What pushes a safety latch shut on a winch hook? That's your part. At the latch's end, 34 mm from its pivot, I want about 1 N when shut and no more than 4 N when it is pushed 41 degrees open. It must come back every time, for years, in salt spray.

Datum is the pivot axis, with the hook's mouth to the right. The pivot is a 4 mm rivet through a lug 3 mm thick in the middle of the hook. The latch's side walls are 10 mm apart inside, so there is 3.5 mm each side of the lug. Hollows in the hook leave a radius of 4 mm round the pivot. The latch's back wall has its inner face 4 mm right of the axis, from 5 mm down. The hook's shank, which doesn't move, passes 7 mm left of the axis at 12 mm down. 20,000 a year.

Two coils, one each side of the lug, push the latch evenly. A loop between them bears on the shank, and a 14 mm leg from each lies against the latch's back.

The wire is 0.7 mm in 301 stainless spring steel, which needs no plating. The mean coil diameter is 7 mm: 7.7 outside fits the hollows, and 6.3 inside stays clear of the rivet as the coil winds tighter. Each coil has 3.45 turns at 0.75 mm pitch, 3.3 mm long in the 3.5 available.

Counting the legs' bending as 0.4 turn, each coil gives 190,000 x 0.7⁴ / (64 x 7 x 3.88) = 26 N mm per radian. Coiled with 45 degrees of preload, the pair gives 41 N mm shut, or 1.2 N at the latch's end. At 86 degrees it gives 2.3 N.

The wire then sees about 1,265 MPa, close to what it stands, so the turns can't be cut.

The part in CadQuery (millimetres):

```python
"""Latch spring. Two coils, one each side of the lug, and a loop between them that bears on the hook.

Drawn as fitted, with the latch shut: the legs stand 16.5 degrees from the loop. It must be coiled with
45 degrees less turn in each coil, so that they stand 61.5 degrees from it when free; that is the preload.
"""

from math import cos, radians, sin
import cadquery as cq


def polar(radius, angle, about=(0, 0)):
    return about[0] + radius * cos(radians(angle)), about[1] + radius * sin(radians(angle))


LUG_T = 3
FINE_WIRE = 0.7
FINE_R = 3.5
FINE_PITCH = 0.75
FINE_ANGLE = 1243.5
FINE_LEG = 14
FINE_LOOP = 14
FINE_BEND = 1.8


def coil(radius, pitch, angle, z):
    return cq.Wire.makeHelix(pitch, pitch * angle / 360, radius, center=cq.Vector(0, 0, z)).Edges()[0]


turns = coil(FINE_R, FINE_PITCH, FINE_ANGLE, LUG_T / 2 + FINE_PITCH / 2)
start, end = turns.startPoint(), turns.endPoint()
foot = start - cq.Vector(0, FINE_LEG, 0)
out = cq.Vector(*polar(1, FINE_ANGLE + 90), 0)
knee = end + out * FINE_LOOP
bend_start = knee - out * FINE_BEND
bend_end = knee - cq.Vector(0, 0, FINE_BEND)

path = cq.Wire.assembleEdges(
    [
        cq.Edge.makeLine(foot, start),
        turns,
        cq.Edge.makeLine(end, bend_start),
        cq.Edge.makeTangentArc(bend_start, out, bend_end),
        cq.Edge.makeLine(bend_end, cq.Vector(knee.x, knee.y, 0)),
    ]
)

result = (
    cq.Workplane("ZX", origin=foot.toTuple())
    .circle(FINE_WIRE / 2)
    .sweep(path, transition="transformed")
    .mirror("XY", union=True)
)
```
